The head of a bench pipettor is balanced by two long compression springs, and each needs a guide. Heights are measured from the top face of the foot it stands on, which has an M6 thread 9 mm deep.

The spring is 11 mm outside, 8.8 mm inside and 475 mm long when free, with a rate of 0.11 N/mm. It works between 170 and 245 mm. Its upper end pushes a plastic bush with an 8 mm bore, 7.5 mm long, whose 1 mm flange lifts a plate. The plate is 12 mm thick with a 10.5 mm hole, and its underside travels from 171 to 246 mm.

When the plate is taken off for service, spring and bush must stay put. The plate must still lift off over whatever holds them. Expect ethanol vapour and wiping. Quantity: 400 a year.

At 170 mm long and about 10 mm across, the spring would buckle on its own, so the guide runs its whole length. I use 8 mm bright bar in stainless 303. It suits the bush's bore and leaves 0.4 mm a side inside the coils.

The rod stands 258 mm high, level with the plate's top at full lift. An M5 thread, 12 mm deep in the upper end, takes a button-head screw. Its 9.5 mm head is too wide for the bush and passes the plate's 10.5 mm hole. With the plate off, the bush rises 5.5 mm to the head and stops, holding back about 25 N.

The lower end is an M6 stud, 8 mm long, with a relief at the shoulder so that the rod seats squarely on the foot. A plain round bar gives a spanner no hold, so a 3 mm cross hole at 40 mm takes a pin for tightening.

The model, in CadQuery:

```python
"""Spring rod."""

import cadquery as cq

PITCH = {2: 0.4, 2.5: 0.45, 3: 0.5, 4: 0.7, 5: 0.8, 6: 1, 8: 1.25}
DECK_RAIL = dict(l=360, w=24, h=8, pitch=40, n=9, m=4, sink=4.5, top=14, gap=3.4, cw=40, cl=60, bx=28, by=28, deep=3.6)
DECK_T = 16
PAD_H = 3
DECK_TOP = PAD_H + DECK_T
SEAT_DEEP = 1
LIFT = 75
FOOT_Z = DECK_TOP - SEAT_DEEP + DECK_RAIL["top"]
FOOT_TOP = 9
HEAD_Z = 69
COLUMN_H = 155
ROD_D = 8
ROD_STUD = 8
ROD_TAP = 12
TOMMY_D, TOMMY_Z = 3, 40  # a cross hole to tighten the rod by
ROD_L = HEAD_Z + COLUMN_H + LIFT - FOOT_Z - FOOT_TOP


def core_deep(m, deep):
    return deep + 2 * PITCH[m]


def stud(m, length):
    """Half section of a threaded end under z = 0, with its chamfer and relief."""
    p, r = PITCH[m], m / 2
    return [(0, -length), (r - 0.7 * p, -length), (r, 0.7 * p - length), (r, -2 * p), (r - 0.7 * p, -2 * p), (r - 0.7 * p, 0)]


rod = (
    cq.Workplane("XZ")
    .polyline([*stud(6, ROD_STUD), (ROD_D / 2, 0), (ROD_D / 2, ROD_L), (0, ROD_L)])
    .close()
    .revolve(360, (0, 0), (0, 1))
)
rod = rod.faces(">Z").workplane(origin=(0, 0, ROD_L)).hole(5 - PITCH[5], core_deep(5, ROD_TAP))
rod = rod.faces(">Z").workplane(origin=(0, 0, ROD_L)).hole(5, ROD_TAP)
rod = rod.cut(
    cq.Workplane("XZ", origin=(0, 0, TOMMY_Z)).circle(TOMMY_D / 2).extrude(ROD_D, both=True)
)

result = rod
```
